A sprung wire ring guards the operator's fingers ahead of a hot pressing head. Four stays carry it; this one is at the rear, on the deeper side. Heights are along the stay, from the head's joint face, up positive.

- Upper guide: 6.6 mm bore from 20.5 to 26.5. Two M6 nuts, 10.4 high together, rest on it and stop the ring from dropping.
- Lower guide: a 6.6 mm slot at -72.
- Ring: 6 mm wire, to be welded on where its centre is at -124.5.
- A spring pushes down on a welded washer at -25.5.

Pushed, the stay slides up 30 mm against 7 N, with about as much sideways. It must never stick, at 160 °C in wet steam. 80 a year.

Both guides are 6.6 mm wide, so a 6 mm rod runs with play and its end takes the M6 nuts directly. I use stainless 304, which stands the steam and welds to the ring.

The length is 168 mm. The foot ends at -126.5, 2 mm past the wire's centre, so the weld has rod on both sides of it. The top ends at 41.5, 4.6 mm above the two nuts.

Bending is slight: 7 N at 52.5 mm below the lower guide gives 17 MPa. Sticking is the real risk, so the guides' wide spacing and a PTFE coat, applied together with the ring, keep the stay moving.

The rod is cut to length and chamfered 0.5 mm at both ends. The upper 18 mm is threaded, so the nuts can run right down to the guide. This thread is masked for the PTFE coat, which would jam the nuts.

CAD program (CadQuery, mm):

```python
"""Inner rear long stay. Its foot is at z = 0 here, which is 126.5 below the head's joint face."""

import cadquery as cq

LID_T = 20
GASKET_T = 0.5  # soft aluminium, which leads the heat of the lid into the casting
LID_TOP = GASKET_T + LID_T
GUARD_D = 6
LUG_T = 6
GUARD_TOP = LID_TOP + LUG_T + 15
STAY_FOOT = -126.5


def rod(d, length):
    return cq.Workplane("XY").circle(d / 2).extrude(length).faces("<Z or >Z").edges().chamfer(0.5)


result = rod(GUARD_D, GUARD_TOP - STAY_FOOT)
```
